We need a post that holds the sheet guards round a robot's base drum. Each robot has three, so 1,200 a year, and one shape should fit all three places.

Take as datum the floor of the drum and the guard's inner face, on the post's centre line. The floor has two M5 threads 23 mm inward of that face, 8 mm to either side. Guards are screwed on from outside with M4 screws at heights of 38.5, 113.5 and 188.5 mm, in columns 8 mm either side of centre. At the front post two guards meet and both columns are used; at the other two posts only one is, left or right. Nobody can reach behind the post once the guards are on.

A guard weighs about 1.3 kg. Moving hoses pass inside: stay within 35 mm of the guard at the floor and within 10 mm from 40 mm up. The turret turns 229 mm above the floor. Workshop air, some damp.

The load is small; what matters is that the guard screws find a thread nobody has to hold. I use an angle of 4 mm S235, laser cut, bent once and zinc plated. An M4 thread cut straight into it has 4 / 0.7 = 5.7 turns, so no nuts are needed.

All six threads are in every post, in two columns 16 mm apart. The part is therefore symmetrical and serves as front, left or right post.

The foot is 32 mm long, inside the 35 mm limit, and puts the floor screws 9 mm from its end. The upright takes only 4 mm of the hoses' room. At 210 mm it runs 21.5 mm past the top screws and stays 19 mm under the turret. The width of 30 mm leaves 7 mm from each column to the edge.

The two floor holes are 6 mm for M5 screws, so the post can shift by half a millimetre to suit the guards.

The part in build123d (millimetres):

```python
"""Guard post."""

from typing import NamedTuple
from build123d import *

X = Vector(1, 0, 0)
Z = Vector(0, 0, 1)
STOCK = 3  # each drilling tool starts this far above the face
PITCH = {3: 0.5, 4: 0.7, 5: 0.8, 6: 1, 8: 1.25, 10: 1.5, 12: 1.75}
CLEAR = {3: 3.4, 4: 4.5, 5: 5.5, 6: 6.6, 8: 9, 10: 11}


class Holes(NamedTuple):
    """Like holes that start at the points `at` and run against `up`: drill (through), blind, sink (flat floor), ream or tap (blind, or through)."""
    at: list
    up: Vector
    d: float
    depth: float
    kind: str = "drill"

    @property
    def drill(self):
        return round(self.d - PITCH[self.d] + 0.04, 1) if "tap" in self.kind else self.d - 0.2 * ("ream" in self.kind)

    @property
    def drilled(self):
        return self.depth + {"tap": 2.5 * PITCH.get(self.d, 0), "ream": 1.5}.get(self.kind, 0)


FOOT_TOP = 22
DRUM_TOP = 247
GUARD_BOTTOM = 24
GUARD_MIDDLE, GUARD_ROWS = (GUARD_BOTTOM + DRUM_TOP) / 2, (-75, 0, 75)
POST_T, POST_WIDTH, POST_FOOT, POST_PITCH, POST_BOLT, POST_HEIGHT = 4, 30, 32, 16, 23, 210


def turned(outline, on=Plane.XY, mode=Mode.ADD):
    """Revolves (radius, z) points about the normal of `on`."""
    with BuildSketch(Plane(on.origin, on.x_dir, -on.y_dir)) as section:
        with BuildLine():
            Polyline(*outline, close=True)
        make_face()
    revolve(section.sketch, Axis(on.origin, on.z_dir), mode=mode)


def outline(corner_points, radius=0):
    """A polygon on the XY plane, its corners rounded by one radius or by one each."""
    area = sum(a[0] * b[1] - a[1] * b[0] for a, b in zip(corner_points, [*corner_points[1:], corner_points[0]]))
    with BuildSketch() as sketch:
        with BuildLine():
            Polyline(*corner_points[::1 if area > 0 else -1], close=True)
        make_face()
        for corner, r in zip(corner_points, radius if isinstance(radius, (list, tuple)) else [radius] * len(corner_points)):
            if r:
                fillet(sketch.vertices().sort_by_distance((*corner, 0))[0], r)
    return upward(sketch.sketch)


def upward(sketch):
    face = sketch.face()
    return face if face.normal_at().Z > 0 else -face


def drill(*patterns):
    """Threads are plain, at the major diameter; blind holes end in the drill's point."""
    for h in patterns:
        r, core = h.d / 2, h.drill / 2
        if h.kind in ("tap", "ream"):
            end = [(r, -h.depth), (core, -h.depth), (core, -h.drilled), (0, -h.drilled - 0.6 * core)]
        elif h.kind == "blind":
            end = [(r, -h.depth), (0, -h.depth - 0.6 * r)]
        else:
            end = [(r, -h.depth - 2 * (h.kind != "sink")), (0, -h.depth - 2 * (h.kind != "sink"))]
        with BuildPart() as tool:
            turned([(0, STOCK), (r, STOCK), *end])
        with Locations(*[Plane(p, z_dir=h.up) for p in h.at]):
            add(tool.part, mode=Mode.SUBTRACT)


def angle(length, height, width, t):
    """An L bent at a radius of one thickness: foot on z = 0 toward -x, upright against x = 0."""
    section = outline([(-length, 0), (0, 0), (0, height), (-t, height), (-t, t), (-length, t)], [0, 2 * t, 0, 0, t, 0])
    extrude(Plane.XZ * section, width / 2, both=True)


POST_THREADS = Holes([Vector(0, s * POST_PITCH / 2, GUARD_MIDDLE + z - FOOT_TOP) for z in GUARD_ROWS for s in (-1, 1)], X, 4, POST_T, "tap through")
POST_HOLES = Holes([Vector(-POST_BOLT, s * POST_PITCH / 2, POST_T) for s in (-1, 1)], Z, CLEAR[5] + 0.5, POST_T)

with BuildPart() as post:
    angle(POST_FOOT, POST_HEIGHT, POST_WIDTH, POST_T)
    drill(POST_THREADS, POST_HOLES)

result = post.part
```
